Some 210 loose layers of an electrolyser stack are laid by hand and must line up. Three guides do this, standing on a steel end plate. Heights are from that plate's inner face.

- Each guide stands in a blind hole, 4.1 mm wide and 10 deep, and must stay there when cells are lifted off.
- Wafers have holes of 4.2, collectors 4.5, insulators 6. Films have one hole of 4.2, one slot of 4.2 by 5.2 and one hole of 5.2.
- Before clamping, the seals are slack and the last wafer's back is at about 153. It must still be guided.
- After clamping, the far end plate's outer face is at 164. The guide passes into a 6 mm hole there and must not stick out.
- It touches layers that differ by up to 110 V.
- Damp, up to 80 °C; side load only from laying.
- 600 a year.

A metal pin would short the cells, so I take pultruded glass-fibre rod, which insulates and stays straight over this length. At 4 diameter it leaves 0.2 in the layers' closest holes.

The two heights decide the length. From the bottom of the 10 deep socket, 170 reaches a height of 160. That is 7 above the last wafer while the seals are slack, and 4 below the far plate's outer face once the stack is clamped.

I saw the rod to length and turn a taper on each end, 2 long at 15 degrees, down to 2.9. Thin films then find the tip easily instead of catching on its edge. Both ends are alike, so it can't be fitted the wrong way round. Epoxy in the socket's clearance holds it when cells come off. That clearance, 0.1 over the 8 of full width in the socket, would let the guide lean by 2 at its top, and the far plate's hole leaves only 1 a side. So all three are held square to the plate until the epoxy has set.

The model, in OpenSCAD:

```openscad
// Cell dowel. It stands on z = 0, the bottom of its socket, 10 below the plate's inner face.

$fn = 96;

dowel_d = 4;
dowel_l = 170;  // guides the last wafer while the seals are slack, and ends 4 below the far plate's outer face once clamped
dowel_tip = 2;  // length and angle of the lead-in at each end
dowel_taper = 15;
dowel_tip_d = dowel_d - 2 * dowel_tip * tan(dowel_taper);

module dowel() {
    rotate_extrude()
        polygon([
            [0, 0],
            [dowel_tip_d / 2, 0],
            [dowel_d / 2, dowel_tip],
            [dowel_d / 2, dowel_l - dowel_tip],
            [dowel_tip_d / 2, dowel_l],
            [0, dowel_l]
        ]);
}

dowel();
```
